- Heats the floor of a steam autoclave's pot from below, and holds it up against 4.1 bar.
- The floor is 2 mm thick and flat to 95.8 mm radius. Thirteen M6 × 20 studs point down from it: one central, twelve at 92 mm radius, 30° apart, the first 15° from the front. Their weld flanges are 7.5 mm across and 0.8 mm high, with spatter round them.
- 10 mm hexagon nuts and spacers tighten from below.
- Element: 1,300 W, 8 mm tube in a ring of 68 mm radius, open 48° at the back. Two legs, 37 mm apart and 66 mm behind the centre, bend down at 10 mm radius and end 18 mm below the ring's centreline.
- Thermostat (18° left of front) and overheat switch (110° right): at 36 mm radius, each on two M4 × 8 screws 28 mm apart.
- Plate at 160 °C; 50 mm free below it.
- 2,000 a year.

One piece has to spread 1,300 W over the floor and carry its pressure. I cast A356 round the element in a gravity die: the metal touches the tube all round and conducts heat across the plate.

- **Thickness:** 8 mm. As a plain disc held at the studs it sees 1.24 × 0.41 × 92² / 8² = 67 MPa, against about 85 MPa yield as cast. The holes raise that locally, so it needs a pressure test.
- **Element:** its centreline lies level with the underside, leaving 4 mm of metal above. A ridge 7.5 mm deep covers it with 3.5 mm below. Tapered bosses enclose the two bends.
- **Top:** faced flat after casting, for contact with the floor.
- **Stud holes:** 7 mm, which allows the welded studs 0.5 mm of error. Reliefs 10 mm across and 1.5 mm deep clear flanges and spatter, which would otherwise hold the plate off the floor.
- **Edge:** 100 mm radius, outside the nuts.

The part in build123d (millimetres):

```python
"""Heater plate."""

from functools import cache
from math import cos, radians, sin, tan
from build123d import *

CUT = Mode.SUBTRACT
POINT = tan(radians(31))  # a drill's point: height over radius
CONTROL_ANGLE = 18
PLATE_R = 100
PLATE_T = 8
STUD_R = 92
STUDS = 12
STUD_HOLE = 7
STUD_RELIEF = (10, 1.5)
ELEMENT_R, ELEMENT_D, ELEMENT_Z, ELEMENT_GAP, ELEMENT_BEND, ELEMENT_END = 68, 8, -8, 24, 10, -26
THERMOSTAT_R, SWITCH_R, SWITCH_ANGLE, FOOT_SCREWS = 36, 36, 110, 28
RIDGE_Z = ELEMENT_Z - ELEMENT_D / 2 - 3.5


def polar(r, angle):
    return r * cos(radians(angle)), r * sin(radians(angle))


def revolved(profile):
    with BuildPart() as p:
        with BuildSketch(Plane.XZ):
            Polygon((0, profile[0][1]), *[(d / 2, z) for i, (d, z) in enumerate(profile) if d and (d, z) != profile[i - 1]], (0, profile[-1][1]), align=None)
        revolve(axis=Axis.Z)
    return p.part


def rod(d, z0, z1, slope=0.0):
    """A cylinder, or a cone of diameter d at z0 whose radius grows by slope on the way to z1."""
    return revolved([(d, z0), (d + 2 * slope * abs(z1 - z0), z1)])


def slab(x0, x1, y0, y1, z0, z1):
    return Solid.make_box(x1 - x0, y1 - y0, z1 - z0, Plane((x0, y0, z0)))


STUD_AT = [polar(STUD_R, 360 / STUDS * (i + 0.5)) for i in range(STUDS)]


@cache
def make_element():
    """Bought: a tubular element with two legs and 6.3 tabs."""
    with BuildPart() as half:
        add(Solid.make_torus(ELEMENT_R, ELEMENT_D / 2, Plane((0, 0, ELEMENT_Z), x_dir=(0, -1, 0)), major_angle=180 - ELEMENT_GAP))
        with Locations(Rot(0, 0, 90 - ELEMENT_GAP) * Pos(ELEMENT_R, 0, ELEMENT_Z - ELEMENT_BEND)):
            add(Solid.make_torus(ELEMENT_BEND, ELEMENT_D / 2, Plane((0, 0, 0), x_dir=(0, 1, 0), z_dir=(1, 0, 0)), major_angle=90))
            leg = ELEMENT_END - ELEMENT_Z + ELEMENT_BEND
            add(rod(ELEMENT_D, leg, 0).moved(Location((0, ELEMENT_BEND))))
            add(slab(-3.15, 3.15, ELEMENT_BEND - 0.4, ELEMENT_BEND + 0.4, leg - 9, leg))
    with BuildPart() as p:
        add(half.part)
        mirror(about=Plane.YZ)
    return p.part


LEG_AT = (Rot(0, 0, 90 - ELEMENT_GAP) * Pos(ELEMENT_R, ELEMENT_BEND)).position
thermostat_at = Rot(0, 0, -CONTROL_ANGLE) * Pos(0, -THERMOSTAT_R, -PLATE_T)
switch_at = Rot(0, 0, SWITCH_ANGLE) * Pos(0, -SWITCH_R, -PLATE_T)
FOOT_SCREW_AT = [(at * Pos(x, 0)).position for at in (thermostat_at, switch_at) for x in (-FOOT_SCREWS / 2, FOOT_SCREWS / 2)]


def cast_plate(stock):
    """The heater plate as cast round its element, with stock on the face that meets the pot."""
    with BuildPart() as p:
        with BuildSketch(Plane.XZ) as s:
            Polygon((0, stock), (0, -PLATE_T), (ELEMENT_R - 9, -PLATE_T), (ELEMENT_R - 6, RIDGE_Z), (ELEMENT_R + 6, RIDGE_Z), (ELEMENT_R + 9, -PLATE_T),
                    (PLATE_R - PLATE_T / 20, -PLATE_T), (PLATE_R + stock / 20, stock), align=None)
            fillet(s.vertices().filter_by(lambda v: abs(v.X - ELEMENT_R) < 10), 3)
        revolve(axis=Axis.Z)
        for side in (1, -1):
            with Locations((side * LEG_AT.X, LEG_AT.Y)):
                add(rod(15, ELEMENT_Z - ELEMENT_BEND - 2, 1 - PLATE_T, 0.15))
    return p.part


with BuildPart() as p:
    add(cast_plate(0))
    add(make_element(), mode=CUT)
    with Locations((0, 0), *STUD_AT):
        wide, deep = STUD_RELIEF
        add(revolved([(STUD_HOLE, -PLATE_T), (STUD_HOLE, -deep - (wide - STUD_HOLE) / 2 * POINT), (wide, -deep), (wide, 0)]), mode=CUT)
    with Locations(*FOOT_SCREW_AT):
        add(rod(4, 0, PLATE_T), mode=CUT)

result = p.part
```
